A rover's camera head needs a stiff column, 534 mm from the floor of its socket to the head's underside. The socket is 45.6 mm wide and 96 mm deep, and an M5 bolt crosses it 46 mm above its floor. A 3.9 mm tapping screw comes from the trunk's side at 152 mm. At the top a plug of 40.4 mm enters for 20 mm, held by two small screws from opposite sides, 10 mm below the end. Three leads of 3 mm run up inside. The column must take a 50 N sideways knock at its top, 430 mm above the deck that surrounds it, outdoors in wet and cold. Output is three rovers a year.

Socket and plug leave room for a wall of about 2 mm, and a stock tube of 45 × 2 mm fits both with 0.3 mm of play a side. It is sawn to 534 mm.

In 6061-T6 the knock makes 22 N m at the deck. On 2,780 mm³ that is 8 MPa, and the tube bends by about 0.3 mm at its top. The play in the socket counts for more: 0.3 mm a side over 96 mm would let the top lean by about 3 mm, with only the tapping screw to check it. So before assembly tape is wound round the tube at the socket's floor and rim, until it slides in without shake; then the picture stays steady.

The holes are drilled across in a jig, all in one plane: 5.5 mm through both walls for the bolt, a 3.1 mm pilot in the wall facing the trunk for the tapping screw, and 3.4 mm through both walls at the top. The pilot goes through one wall only, since its screw ends inside. The 41 mm bore lets the leads pass beside the cross bolt.

White powder coat protects the outside.

The model, in CadQuery:

```python
"""Mast."""

import cadquery as cq

CLEAR = {3: 3.4, 4: 4.5, 5: 5.5, 6: 6.6}
PILOT = 3.1  # for 3.9 screws that cut their own thread
SILL_Z = 330
MAST_D = 45
MAST_WALL = 2
MAST_TOP = 768
FOOT_H = 100
FOOT_FLOOR = 4
FOOT_BOLT_Z = 50
FOOT_Z = SILL_Z - FOOT_H
STAY_Z = 386  # the tapping screw from the trunk's side
MAST_L = MAST_TOP - FOOT_Z - FOOT_FLOOR
PLUG_L = 20

foot_bolt = (
    cq.Workplane("YZ")
    .center(0, FOOT_BOLT_Z - FOOT_FLOOR)
    .circle(CLEAR[5] / 2)
    .extrude(MAST_D, both=True)
)
stay_screw = (
    cq.Workplane("YZ")
    .center(0, STAY_Z - MAST_TOP + MAST_L)
    .circle(PILOT / 2)
    .extrude(-MAST_D)
)
plug_screw = (
    cq.Workplane("YZ")
    .center(0, MAST_L - PLUG_L / 2)
    .circle(CLEAR[3] / 2)
    .extrude(MAST_D, both=True)
)

mast = (
    cq.Workplane("XY")
    .circle(MAST_D / 2)
    .circle(MAST_D / 2 - MAST_WALL)
    .extrude(MAST_L)
    .cut(foot_bolt)
    .cut(stay_screw)
    .cut(plug_screw)
)

result = mast
```
